A bench instrument needs a side wall between its bottom tray and its top cover. Heights are from the bench, x and y from the instrument's centre, y to the rear.
- Tray: edge at z 30, outline 212 mm wide from y −146 to 156, corners 27 mm. Within this size its sides bulge by 2.5 mm and its front by 6 mm, and the cover's edge bulges likewise. A tongue 2.5 mm high stands 1.65 mm inside the outline.
- Cover: seen from the side, its edge falls 2° to the rear and 35.5° to the front. The two lines meet at z 125 above y −88.5 and are rounded there with a radius of 105 mm. It is 220 mm wide. Its tongue reaches 2 mm down, 1.8 mm inside the outline. This joint is permanent.
- The front leans out 17°, the rear 1°.
- A steel rear panel, 153 mm wide, stands with its face at y 152.5 and its top at z 112.5. Its sockets and fan screws fill x ±72.5 up to z 109 and must stay reachable.
- A hand may push with 50 N anywhere.
- Flame class V-0; wiped with ethanol; 2,000 a year.

The wall is a ring, open above and below, that widens upward. Moulded in PC-ABS V0, its inside therefore draws upward and its outside downward, with no slides.

The wall is 3 mm thick. Half laps hide both joints: the outer 1.4 mm runs on over the tray's tongue, and the outer 1.6 mm over the cover's. In front, where the wall leans but the upper recess is cut straight down, that lip thins to 0.9 mm at its root; the cover's glued tongue backs it there. Each recess is 0.2 mm deeper than its tongue, so the visible edges meet first. The upper lap also gives the adhesive a ledge.

The rear opening is 148 mm wide at the bottom and runs up to z 110. It is open to the lower edge, so the shell can be lowered over sockets that are already fitted. Its sides close in by 1° for draft, to about 145 mm at the top, which still clears the sockets and covers the panel's edges.

The part in FreeCAD (millimetres):

```python
"""Housing shell."""

import math
import FreeCAD as App
import Part
from FreeCAD import Vector

WALL = 3
SEAM_Z = 30
TUB_Z = 135
WIDTH, FRONT, REAR, CORNER = 212, -146, 156, 27  # at the seam
SIDE_BOW, FRONT_BOW = 2.5, 6
SIDE_LEAN, NOSE_LEAN, REAR_LEAN = 2.4, 17, 1
LAP, LAP_H, RIM_LAP, RIM_LAP_H = 1.4, 2.5, 1.6, 2  # half laps of the shell with tray and top
BROW, BROW_R, TOP_FALL, NOSE_FALL = (-88.5, 131.5), 105, 2, 35.5
RIM_H = 6.5
PORT_W = 148
PORT_Z = 110


def tan(angle):
    return math.tan(math.radians(angle))


def reach(centre, toward, radius):
    """The point at radius from centre, in the direction of toward."""
    return centre + (toward - centre).normalize() * radius


def bowed(w, y0, y1, r, side, front, z, shrink=0):
    """A rounded outline, w wide from y0 to y1, whose sides and front bulge, drawn in by shrink."""
    x = w / 2 - side
    half = (y1 - y0 - front) / 2
    mid_y = y1 - half
    front_r = (x**2 + front**2) / (2 * front)
    side_r = (half**2 + side**2) / (2 * side)
    front_c = Vector(0, y0 + front_r, z)
    side_c = Vector(w / 2 - side_r, mid_y, z)

    # centre of the front corner: r inside both the front and the side arc
    span = side_c - front_c
    d = span.Length
    along = (d**2 + (front_r - r) ** 2 - (side_r - r) ** 2) / (2 * d)
    across = math.sqrt((front_r - r) ** 2 - along**2)
    c1 = front_c + span * (along / d) + Vector(-span.y, span.x, 0) * (across / d)
    # centre of the rear corner: r inside the side arc and the straight rear
    c2 = Vector(side_c.x + math.sqrt((side_r - r) ** 2 - (y1 - r - mid_y) ** 2), y1 - r, z)

    r -= shrink
    p0 = reach(front_c, c1, front_r - shrink)
    p1 = reach(side_c, c1, side_r - shrink)
    p2 = reach(side_c, c2, side_r - shrink)
    p3 = c2 + Vector(0, r, 0)
    right = [
        p0, reach(c1, (p0 + p1) * 0.5, r),
        p1, Vector(w / 2 - shrink, mid_y, z),
        p2, reach(c2, (p2 + p3) * 0.5, r),
        p3,
    ]
    left = [Vector(-p.x, p.y, p.z) for p in reversed(right)]

    edges = [Part.Arc(*right[i:i + 3]).toShape() for i in (0, 2, 4)]
    edges.append(Part.LineSegment(right[-1], left[0]).toShape())
    edges += [Part.Arc(*left[i:i + 3]).toShape() for i in (0, 2, 4)]
    edges.append(Part.Arc(left[-1], Vector(0, y0 + shrink, z), right[0]).toShape())
    return Part.Wire(edges)


def plan(inset=0, z=SEAM_Z, shrink=0):
    """The tub's outline at height z."""
    side, nose, rear = ((z - SEAM_Z) * tan(lean) - inset for lean in (SIDE_LEAN, NOSE_LEAN, REAR_LEAN))
    return bowed(WIDTH + 2 * side, FRONT - nose, REAR + rear, CORNER - inset, SIDE_BOW, FRONT_BOW, z, shrink)


def roof(drop):
    """All that lies more than drop under the cover's top."""
    y, z = BROW[0], BROW[1] - drop
    nose, top = math.radians(NOSE_FALL), math.radians(TOP_FALL)
    turn, tilt = (nose + top) / 2, (nose - top) / 2
    t = BROW_R * math.tan(turn)
    gap = BROW_R / math.cos(turn) - BROW_R

    def at(py, pz):
        return Vector(-WIDTH, py, pz)

    start = at(y - t * math.cos(nose), z - t * math.sin(nose))
    middle = at(y + gap * math.sin(tilt), z - gap * math.cos(tilt))
    end = at(y + t * math.cos(top), z - t * math.sin(top))
    sides = Part.makePolygon([
        end,
        at(y + 320, z - 320 * tan(TOP_FALL)),
        at(y + 320, -40),
        at(y - 140, -40),
        at(y - 140, z - 140 * tan(NOSE_FALL)),
        start,
    ])
    brow = Part.Arc(start, middle, end).toShape()
    return Part.Face(Part.Wire(sides.Edges + [brow])).extrude(Vector(2 * WIDTH, 0, 0))


def tub(inset=0):
    body = Part.makeLoft([plan(inset, z) for z in (SEAM_Z, TUB_Z)], True, True)
    return body.common(roof(RIM_H))


def rim(inset):
    # the only faces that don't reach down to the seam
    return [f for f in tub(inset).Faces if f.BoundBox.ZMin > SEAM_Z + 1]


def under_rim(inset, depth):
    parts = [f.extrude(Vector(0, 0, -depth)) for f in rim(inset)]
    return parts[0].multiFuse(parts[1:])


def seam_lap(inset, height, draft):
    top = plan(inset, shrink=height * tan(draft)).translated(Vector(0, 0, height))
    return Part.makeLoft([plan(inset), top], True, True)


def shell_port():
    x0 = PORT_W / 2
    x1 = x0 - (PORT_Z - SEAM_Z) * tan(1)
    y = REAR - 10
    outline = Part.makePolygon([
        Vector(-x0, y, SEAM_Z),
        Vector(x0, y, SEAM_Z),
        Vector(x1, y, PORT_Z),
        Vector(-x1, y, PORT_Z),
        Vector(-x0, y, SEAM_Z),
    ])
    return Part.Face(outline).extrude(Vector(0, 20, 0))


shell = tub()
shell = shell.cut(tub(WALL))
shell = shell.cut(seam_lap(LAP, LAP_H + 0.2, 2))
shell = shell.cut(under_rim(RIM_LAP, RIM_LAP_H + 0.2))
shell = shell.cut(shell_port())

result = shell
Part.show(result)
```
